- A steering cylinder pushes on a bracket under a machine's floor. This part keeps the bracket's wall from folding back.
- Datum: the line where the wall's rear face meets the floor's underside.
- The wall hangs 94 mm down. It is 8 mm thick and 80 mm wide, and turns forward at its foot with an 18 mm outside radius.
- The floor above is 16 mm plate.
- Force on the bracket, 90 mm below the floor: 9.8 kN rearward, 6.3 kN forward, reversing with every steering stroke.
- An axle beam begins 235 mm behind the wall.
- Splashed with wet concrete.
- Quantity: 150 a year.

Alone, the 8 mm wall would see 9,800 N × 90 mm = 882 N m on a section modulus of 853 mm³, about 1,000 MPa. It would fold at the first hard turn.

A single upright plate behind it turns that bending into push and pull along the floor. At 160 mm long and 10 mm thick its root has 42,700 mm³, so the stress at the floor falls to 21 MPa. It also stays 75 mm short of the axle.

The weak spot is the gusset's foot. It ends 14 mm above the force, and there the wall alone carries 9,800 N × 14 mm = 137 N m, or 161 MPa, in mild steel that yields at 235. As the force reverses, the stress swings by 264 MPa across the weld's end, which such a weld stands for only some 40,000 strokes at full force. At one such stroke a minute that is under 700 hours, so the gusset must change: carry its front edge on round the bend, welded to it, down to the height of the force, 90 mm below the floor. The wall's lever at the weld's end is then some 3 mm instead of 14, and the stress swings by about 60 MPa in bending and 20 in direct push and pull, 80 in all, which the weld stands for over a million strokes. Normalise the folded bracket first, since welding can make a cold bend brittle. Until the gusset is changed, look for cracks there at every service.

As drawn, the front edge is 76 mm high and ends where the wall's bend begins, so it lies on flat metal for its whole length. The lower edge slopes up to an 8 mm tail, since the moment fades toward the rear. It is a flat laser blank in S235, welded to wall and floor and painted with the frame.

The model, in CadQuery:

```python
"""Rear gusset, drawn flat: x points rearward, y up, and z through its thickness. The brief's datum lies at x = 890, y = 440."""

import cadquery as cq

PLATE = 6  # chassis plate
FLOOR_Z = 450
DECK_Z = FLOOR_Z + PLATE
REAR_FLOOR_T = 16  # the floor above the gusset
REAR_FLOOR_Z = DECK_Z - REAR_FLOOR_T
STEER_Z = 397
STEER_EYE_X = 830
CLEVIS_BACK = 60
CLEVIS_SEAT = 2 * STEER_Z - REAR_FLOOR_Z
GUSSET_T = 10
GUSSET_FOOT = CLEVIS_SEAT + 10


def gusset(corners):
    return cq.Workplane("XY").polyline(corners).close().extrude(GUSSET_T)


back = STEER_EYE_X + CLEVIS_BACK

result = gusset([(back, GUSSET_FOOT), (back + 15, GUSSET_FOOT), (back + 160, REAR_FLOOR_Z - 8), (back + 160, REAR_FLOOR_Z), (back, REAR_FLOOR_Z)])
```
